- Carries a woven polyester mesh, 0.5 mm thick, flat across a pool cleaner's tub. Lifts out by hand for rinsing.
- Datum: the tub's axis, and its rim as height 0. The rim spans radius 142.6 to 145.1 mm.
- From above, a shell wall 1.65 mm thick presses at height 8, along radius 139.5 with four flats 120.5 mm from the axis, at 45° to the main axes.
- Buckle fittings fill the room beyond 131 mm at those flats. They reach 36 mm to each side there, widening to 44.5 mm at 138 mm.
- Under each flat lies a ballast cover, its top at height 0. It starts 120 mm from the axis, runs out to the tub's wall and reaches 48 mm to each side.
- In the middle a chassis wall, 102.7 × 132.7 mm outside, stands on a ledge at −37.
- A box of 93.2 × 123.2 mm passes down inside that wall. Its shoulder, 103.3 × 133.3 mm, lands at height 8. It may arrive 2 mm off centre.
- Air under the box must escape upward.
- A clogged mesh is sucked upward with 5 kPa.
- 50,000 a year.

The frame is PP, which shrugs off chlorine and rinses clean, moulded round the cut mesh so that no edge can leak or fray.

The rim is 8 mm high, with a land 8.5 mm wide that covers the shell wall's line all round. Four flats, 127 mm from the axis, leave the buckles free. A collar reaches down to the ledge outside the central wall, so the frame is held between that ledge and the box's shoulder, and suction can't lift it.

Spokes are 3.5 mm wide and 8 mm high. The longest spans 83 mm and carries about 50 cm² of mesh, 25 N at 5 kPa. That is 25 × 83 / 8 = 260 N mm, or 12 MPa if only the 6 mm below the mesh works.

The box's opening is 94.4 × 124.4 mm, with a 45° funnel 2.5 mm deep that catches a box set down off centre. Two notches, 6 mm wide and 1 mm deep under the shoulder, let the air out. They also pass a little unfiltered water.

The part in CadQuery (millimetres):

```python
"""Filter frame. Heights count from the pool floor: the tub's rim, the brief's height 0, is at SEAM."""

import cadquery as cq

DRAFT, FINE = 1.0, 0.6  # degrees: the box's opening and the notches; rim, panes and collar
SEAM = 62
BODY_R = 155
LEDGE_Z = 25
POCKET_ANGLES = [45, 135, 225, 315]
FILTER_R, FILTER_TOP, FILTER_RIM, FILTER_FLAT, FILTER_BAY, SPOKE_W = 146, 70, 4, 127, 43, 3.5
FILTER_LAND, FLANGE_Z, FUNNEL = 8.5, 66.5, 2.5
MESH_Z, MESH_T = 68, 0.5
FILTER_COLLAR = (108.4, 138.4, 14)
WELL_VENT_W, WELL_VENT_DEPTH, WELL_VENT_Y = 6, 1, 25
BOX = (104, 134, 15)
BOX_STEP = 5
BOTH = (0, 180)


def drafted(outline, wide, narrow, draft=DRAFT):
    """A prism with this outline at height `wide`, which tapers toward height `narrow`."""
    solid = cq.Workplane("XY").placeSketch(outline).extrude(abs(narrow - wide), taper=draft)
    if narrow < wide:
        solid = solid.mirror("XY")
    return solid.translate((0, 0, wide))


def oblong(size, grow=0.0):
    """A rectangle (width, length) or a rounded one (width, length, corner), grown all round."""
    outline = cq.Sketch().rect(size[0] + 2 * grow, size[1] + 2 * grow)
    if len(size) == 3:
        outline = outline.vertices().fillet(size[2] + grow).reset()
    return outline


def buckle_bay(grow=0.0):
    """What the filter leaves free behind a buckle."""
    return [
        (FILTER_FLAT - grow, -FILTER_BAY - grow),
        (BODY_R, -FILTER_BAY - 5 - grow),
        (BODY_R, FILTER_BAY + 5 + grow),
        (FILTER_FLAT - grow, FILTER_BAY + grow),
        (FILTER_FLAT - grow, -FILTER_BAY - grow),
    ]


def filter_outline(inset=0.0):
    outline = cq.Sketch().circle(FILTER_R - inset)
    for angle in POCKET_ANGLES:
        outline = outline.polygon(buckle_bay(inset), angle=angle, mode="s")
    return outline.clean()


def make_filter_mesh():
    outline = filter_outline(FILTER_RIM).face(oblong(FILTER_COLLAR, -1.2), mode="s")
    return cq.Workplane("XY", origin=(0, 0, MESH_Z)).placeSketch(outline).extrude(MESH_T)


def filter_panes(rim):
    panes = filter_outline(rim).face(oblong(FILTER_COLLAR), mode="s")
    for angle in (0, 52, 90, 128):
        panes = panes.rect(2 * FILTER_R, SPOKE_W, angle=angle, mode="s")
    return panes


def make_filter_frame():
    """Its rim lies between the tub's wall and the shell's wall, its collar between the chassis's ledge and the motor box's shoulder."""
    opening = 0.2 - BOX_STEP
    frame = (
        drafted(filter_outline(), FILTER_TOP, SEAM, FINE)
        .cut(drafted(filter_panes(FILTER_RIM), SEAM, FLANGE_Z, FINE))
        .cut(drafted(filter_panes(FILTER_LAND), SEAM, FILTER_TOP, FINE))
    )
    # The collar slips over the chassis's central wall, and a funnel in its flange leads the motor box in
    frame = (
        frame.union(drafted(oblong(FILTER_COLLAR, -0.1), SEAM, LEDGE_Z, FINE))
        .cut(drafted(oblong(FILTER_COLLAR, -2.4), LEDGE_Z, FLANGE_Z, FINE))
        .cut(drafted(oblong(BOX, opening), FILTER_TOP - FUNNEL, FLANGE_Z))
        .cut(drafted(oblong(BOX, opening + FUNNEL), FILTER_TOP, FILTER_TOP - FUNNEL, 45))
    )
    # Two notches lead the central opening's air out under the box's shoulder
    for x, depth in ((BOX[0] / 2 + opening, FILTER_TOP - FLANGE_Z), (BOX[0] / 2, WELL_VENT_DEPTH)):
        notch = drafted(oblong((WELL_VENT_W, WELL_VENT_W)), FILTER_TOP, FILTER_TOP - depth).translate((x, WELL_VENT_Y, 0))
        for angle in BOTH:
            frame = frame.cut(notch.rotate((0, 0, 0), (0, 0, 1), angle))
    return frame.cut(make_filter_mesh())


result = make_filter_frame()
```
